What we need is the outboard half of a robot's left thigh skin, knee included. Datum is the knee's centre: x outboard, y back, z up.

The knee drive is a cylinder 114 mm across on the x axis, ending at x = 53. Above it stands the thigh's beam, with two M3 threads in its outer face at x = 15, y = ±18, z = 150. From z = 177 up, a drive and its plate fill a circle of 51.5 mm radius about x = 7, y = 0.

The shin turns about the x axis, from straight down to 130° back. Its skin wraps the knee at a radius of 66.5 mm. With the leg straight, the calf reaches back to y = 44 at z = −77, 56.5 at z = −100 and 68 at z = −135.

The hip's cover hangs above, its lower rim at z = 266, x = −69 to 81, y = −77 to 74; the thigh twists ±45° under it. The inner half of the skin meets this one at x = 3. Near the top it is held by a 2.9 mm tapping screw driven from the front at x = −31, y = −61, z = 254, and this half has to provide the hold.

Indoor use, light knocks, 50 a year.

Two forms make this half: a tapering thigh, and a barrel over the knee drive. It is printed in ABS as one piece with a 2.5 mm wall, then sanded and painted.

The barrel is 130 mm across and ends at x = 59, which leaves 5.5 mm round the drive and 3.5 mm at its end. Its outer edge has a 16 mm radius, 14 mm inside, which leaves only 0.5 mm at the drive's corner; if a print touches there, scrape it inside. A shallow ring is cut in the barrel's face.

Two pillars run in to the beam's threads. Their M3 heads lie deep in wells, so the clamping is at the beam and the skin isn't pulled in.

The top rim follows the hip cover's outline and ends 1.5 mm below it, so the joint can twist. The edge is at x = 3.4, and the inner half stands back as much from x = 3, which leaves a 0.8 mm seam. Near the top a tab reaches across under the inner half, with a pilot hole for its screw, so that the long seam can't gape there.

Just above the knee barrel the rear wall is cut 1 mm clear of the beam's neck.

The barrel lies 1.5 mm inside the shin's skin. The rear wall leans forward to the knee, so that the calf can fold. At 130° the calf comes within 0.3 to 0.4 mm of it, so fold the first pair slowly and look for a touch. If there is one, sand up to 0.5 mm off the rear wall there and paint it again.

The part in build123d (millimetres):

```python
"""Left thigh outer shell."""

import math
from bisect import bisect
from collections import namedtuple
from functools import cache, wraps
from itertools import accumulate
from build123d import *

X = Vector(1, 0, 0)
Y = Vector(0, 1, 0)
LEFT = 1
CUT, KEEP = Mode.SUBTRACT, Mode.INTERSECT
Motor = namedtuple("Motor", "d stack length gap_d bore rim rated peak rpm stator_grams rotor_grams")
Gears = namedtuple("Gears", "ratio width pin_circle roller throw grams")  # one cycloidal stage: ratio + 1 rollers in the ring, two opposed discs on the eccentric
Size = namedtuple("Size", "name family d motor gears bearing_bore bearing_kn pilot out_circle out_screw seat seat_circle seat_screw rear_circle rear_screw rear_angles")
LARGE = Size("Large", "Large", 114, Motor(100, 18, 28, 75, 62, 2.5, 2.9, 8.1, 2000, 520, 190), Gears(27, 15.5, 78, 4, 0.9, 540), 70, 9.8, 44, 58, 6, 8, 104, 5, 107, 4, (45, 135))
CLEAR = {2: 2.4, 2.5: 2.9, 3: 3.4, 4: 4.5, 5: 5.5, 6: 6.6}
TAPPING_PILOT = 2.3
WALL, SEAM = 2.5, 0.8
RELIEF = 0.1  # a print is so much fuller where it isn't sanded: its bearing faces are drawn back
POST_D = 10
WELL_D = 6.4
WELL_FLOOR = 3
THIGH_ROWS = ((14, -22, 30, -60, 6, 2.8, -26), (42, -29, 40, -68, 15, 2.8, -26), (65, -45, 54, -71, 25, 2.8, -21), (90, -53, 59, -73, 32, 2.6, -16), (120, -55, 62, -74, 42, 2.6, -10),
              (155, -60, 69, -75, 54, 2.6, -5), (195, -64, 75, -76, 65, 2.6, 0), (230, -67, 79, -77, 71, 2.5, 0), (264.5, -69, 81, -77, 74, 2.5, 0))
THIGH_SPLIT = 3
KNEE_D = 130
KNEE_BARREL = (-24, 59)
RABBET = 1
THIGH_PLATE, THIGH_HEAD, THIGH_HALF, THIGH_NECK, THIGH_RIB = (-31, -23), (177, 187), 28, 18, 15
UPRIGHT = Plane((0, 0, 0), x_dir=(0, 0, 1), z_dir=(0, 1, 0))  # rows: z, x0, x1, front, back, fullness, y of the widest line
LENGTHWISE = Plane((0, 0, 0), x_dir=(0, -1, 0), z_dir=(0, 0, 1))  # rows: -y, x0, x1, bottom, top, fullness, z of the widest line
SIDEWAYS = Plane.XY  # rows: x, front, back, bottom, top, fullness, z of the widest line
FAR = 600  # beyond every cover


def section(x, y0, y1, z0, z1, n, mid):
    """The outline across X at x: y0 to y1 wide at height mid, z0 to z1 high. n, above and below: 2 an ellipse, 3 full, 6 nearly square."""
    y, half, edges = (y0 + y1) / 2, (y1 - y0) / 2, []
    for high, power in zip((z1 - mid, z0 - mid), n):
        turns = [k * math.pi / 200 for k in range(201)]
        rise = [abs(math.sin(t)) ** (2 / power) if 0 < k < 200 else 0 for k, t in enumerate(turns)]
        fine = [(y + half * math.copysign(abs(math.cos(t)) ** (2 / power), math.cos(t)), mid + high * r) for t, r in zip(turns, rise)]
        run = [0, *accumulate(math.dist(a, b) for a, b in zip(fine, fine[1:]))]
        spots = [(bisect(run, s := run[-1] * k / 10) - 1, s) for k in range(1, 10)]
        inner = [[a + (b - a) * (s - run[i]) / (run[i + 1] - run[i]) for a, b in zip(fine[i], fine[i + 1])] for i, s in spots]
        ways = [Vector(0, 0, math.copysign(run[-1] / 10, way * high)) for way in (1, -1)]
        edges.append(Edge.make_spline([Vector(x, *p) for p in (fine[0], *inner, fine[-1])], ways, parameters=list(range(11)), scale=False))
    return Wire(edges)


def rounded(row, depth, how):
    """Rows that close an end over depth: as a "dome", as a "chin" near the front, as a barrel about "y" or "z", or "flat" with an edge of that radius."""
    x, y0, y1, z0, z1, n, mid = row
    y, z, out = (y0 + y1) / 2, z0 + 0.18 * (z1 - z0) if how == "chin" else mid, []
    for f in (0.12, 0.2, 0.3, 0.4, 0.5, 0.6, 0.7, 0.8, 0.87, 0.93, 0.97, 0.99, 1):
        fy, fz = {"y": (1 - (1 - f) ** 2 * 0.7, f), "z": (f, 1 - (1 - f) ** 3 * 0.6), "flat": (1, 1)}.get(how, (f, f))
        edge = abs(depth) * (1 - f) * (how == "flat")
        out.append((x + depth * (1 - math.sqrt(1 - f * f)), y + (y0 - y) * fy + edge, y + (y1 - y) * fy - edge, z + (z0 - z) * fz + edge, z + (z1 - z) * fz - edge, n, z + (mid - z) * fz))
    return out


def even(rows):
    """Rows at even steps, on curves that pass through the given ones and never overshoot them."""
    flat = [(*r[:5], *(r[5] if isinstance(r[5], tuple) else (r[5], r[5])), r[6]) for r in rows]
    steps = [math.hypot(b[0] - a[0], max(abs(v - u) for u, v in zip(a[1:5], b[1:5]))) for a, b in zip(flat, flat[1:])]
    rates = [[(v - u) / h for u, v in zip(a, b)] for a, b, h in zip(flat, flat[1:], steps)]
    slopes = [rates[0], *([2 * p * q / (p + q) if p * q > 0 else 0 for p, q in zip(a, b)] for a, b in zip(rates, rates[1:])), rates[-1]]
    out, count = [], min(max(round(sum(steps) / 17), 12), 24)
    for i in range(count):
        s, k = i * sum(steps) / (count - 1), 0
        while k < len(steps) - 1 and s > steps[k]:
            s, k = s - steps[k], k + 1
        t, h = s / steps[k], steps[k]
        r = [(1 + 2 * t) * (1 - t) ** 2 * a + t * (1 - t) ** 2 * h * p + t * t * (3 - 2 * t) * b + t * t * (t - 1) * h * q for a, b, p, q in zip(flat[k], flat[k + 1], slopes[k], slopes[k + 1])]
        out.append((*r[:5], (r[5], r[6]), r[7]))
    return out


@cache
def laid(rows, wall=0, start=None, end=None):
    """The rows of a body, or with a wall those of the room inside it, which runs past an open end."""
    if wall:
        near = [(rows[max(k - 1, 0)], rows[min(k + 1, len(rows) - 1)]) for k in range(len(rows))]
        rows = [(r[0], *(r[i] + wall * math.hypot(1, (b[i] - a[i]) / (b[0] - a[0])) * (1 if i % 2 else -1) for i in range(1, 5)), *r[5:]) for r, (a, b) in zip(rows, near)]
    rows = list(rows)
    for way, how in ((1, start), (-1, end)):
        first, *rest = rows[::way]
        first = (first[0] + way * (wall if how else -(wall > 0)), *first[1:])
        rows = ((rounded(first, way * max(how[0] - wall, 1), how[1]) if how else [first]) + rest)[::way]
    return even(rows)


@cache
def body(rows, wall=0, start=None, end=None, along="z"):
    """A smooth solid through rows. start, end: (depth, how) closes that end."""
    at = {"z": UPRIGHT, "y": LENGTHWISE, "x": SIDEWAYS}[along]
    return Solid.make_loft([at * section(*r) for r in laid(rows, wall, start, end)])


def block(x=(-FAR, FAR), y=(-FAR, FAR), z=(-FAR, FAR)):
    """A box between the given faces."""
    return Solid.make_box(x[1] - x[0], y[1] - y[0], z[1] - z[0], Plane((x[0], y[0], z[0])))


def rod(d, start, way, length=FAR):
    """A cylinder from start along way."""
    return Solid.make_cylinder(d / 2, length, Plane(start, z_dir=way))


def drum(d, x0, x1, edges=(0, 0), y=0, z=0):
    """A barrel about a line along x, with an edge radius at each end."""
    solid = rod(d, (x0, y, z), X, x1 - x0)
    for k, r in zip((0, -1), edges):
        if r:
            solid = solid.fillet(r, solid.edges().filter_by(GeomType.CIRCLE).group_by(Axis.X)[k])
    return solid


def handed(make):
    """A piece drawn for the left side; RIGHT gives its mirror image."""
    left = cache(make)

    @wraps(make)
    def piece(side=LEFT):
        return left() if side == LEFT else mirror(left(), about=Plane.YZ)

    return piece


def lifted(way, level, point):
    """A point (u, v) of the plane square to "x" (y, z), "y" (x, z) or "z" (x, y)."""
    k = "xyz".index(way)
    return Vector(*point[:k], level, *point[k:2])


def outline(way, level, circles):
    """The face inside a line drawn taut round circles (u, v, r), anticlockwise. r = 0 is a sharp corner, r < 0 a hollow one."""
    if len(circles) == 1:
        return Face(Wire.make_circle(circles[0][2], Plane(lifted(way, level, circles[0]), z_dir=lifted(way, 1, (0, 0)))))
    runs = []
    for (u0, v0, r0), (u1, v1, r1) in zip(circles, circles[1:] + circles[:1]):
        out = math.atan2(v1 - v0, u1 - u0) - math.acos((r0 - r1) / math.hypot(u1 - u0, v1 - v0))
        runs.append([lifted(way, level, (u + r * math.cos(out), v + r * math.sin(out))) for u, v, r in ((u0, v0, r0), (u1, v1, r1))])
    edges = []
    for (a, b), (c, _) in zip(runs, runs[1:] + runs[:1]):
        edges += [Edge.make_line(a, b)] + ([Edge.make_tangent_arc(b, b - a, c)] if (c - b).length > 1e-4 else [])
    return Face(Wire(edges))


def slab(way, span, circles):
    return Solid.extrude(outline(way, span[0], circles), lifted(way, span[1] - span[0], (0, 0)))


def thigh_outline(grow=0):
    """Seen along the knee's axis: the ring, and the neck that lets the knee fold."""
    right = [(THIGH_NECK + 12.5, 66, -12), (THIGH_HALF - 40, 128, 40), (THIGH_HALF, THIGH_HEAD[0] + RABBET, 0)]
    return [(u, v, r + grow) for u, v, r in [(0, 0, LARGE.d / 2 + 1.5), *right, *[(-u, v, r) for u, v, r in right[::-1]]]]


Fix = namedtuple("Fix", "at way m reach", defaults=(3, FAR))  # a cover screw: where the cover bears, the way out through it, its thread, the pillar's length


def foot_of(fix):
    return Vector(fix.at) + fix.way * RELIEF


def shell(outer, rooms, wells=(), posts=(), keep=None):
    """The outer bodies less their rooms, with wells for screw heads and posts for tapping screws; keep is the side of a seam."""
    pillars = [rod(POST_D * f.m / 3, foot_of(f), f.way, f.reach) for f in (*wells, *posts)]
    with BuildPart() as cover:
        for solid in outer:
            add(solid)
        if keep:
            add(keep.fuse(*pillars) if pillars else keep, mode=KEEP)
        for room in rooms:
            add(room.cut(*pillars) if pillars else room, mode=CUT)
        bores = [rod(CLEAR[f.m], Vector(f.at) - f.way, f.way, WELL_FLOOR * f.m / 3 + 1).fuse(rod(WELL_D * f.m / 3 + 0.3 * (f.m < 3), Vector(f.at) + f.way * (WELL_FLOOR * f.m / 3 - RELIEF), f.way)) for f in wells]
        bores += [rod(TAPPING_PILOT, Vector(f.at) - f.way, f.way, 12) for f in posts]
        if bores:
            add(bores, mode=CUT)
    return cover.part


THIGH_SEAM_WELL = Fix((-31, -61, 254), -Y)
THIGH_WELLS = [Fix((THIGH_RIB, s * 18, 150), X) for s in (-1, 1)]


def thigh_half(keep, wells):
    x0, x1 = KNEE_BARREL
    with BuildPart() as half:
        add(shell([body(THIGH_ROWS), drum(KNEE_D, x0, x1, (0, 16))], [body(THIGH_ROWS, WALL), drum(KNEE_D - 2 * WALL, x0 - 1, x1 - WALL, (0, 14))], wells, keep=keep))
        add(drum(KNEE_D + 3, -FAR, x0), mode=CUT)  # room for the shin on the inner side; it takes nothing off this half
        add(slab("x", (THIGH_PLATE[0] - 2, THIGH_RIB + 1), thigh_outline(1)) & block(z=(0, 110)), mode=CUT)  # the beam's neck passes here
    return half.part


@handed
def make_thigh_outer_shell():
    x, y, z = THIGH_SEAM_WELL.at
    with BuildPart() as half:
        add(thigh_half(block(x=(THIGH_SPLIT + SEAM / 2, FAR)), THIGH_WELLS))
        add(block((x - 4.5, FAR), (y, y + 9), (z - 5, z + 5)) & body(THIGH_ROWS, 1))  # tab under the inner shell
        add(rod(TAPPING_PILOT, (x, y, z), Y, 9), mode=CUT)
        add(drum(92, KNEE_BARREL[1] - 0.8, FAR) - drum(89, 0, FAR), mode=CUT)  # ring on the knee's side
    return half.part


result = make_thigh_outer_shell(LEFT)
```
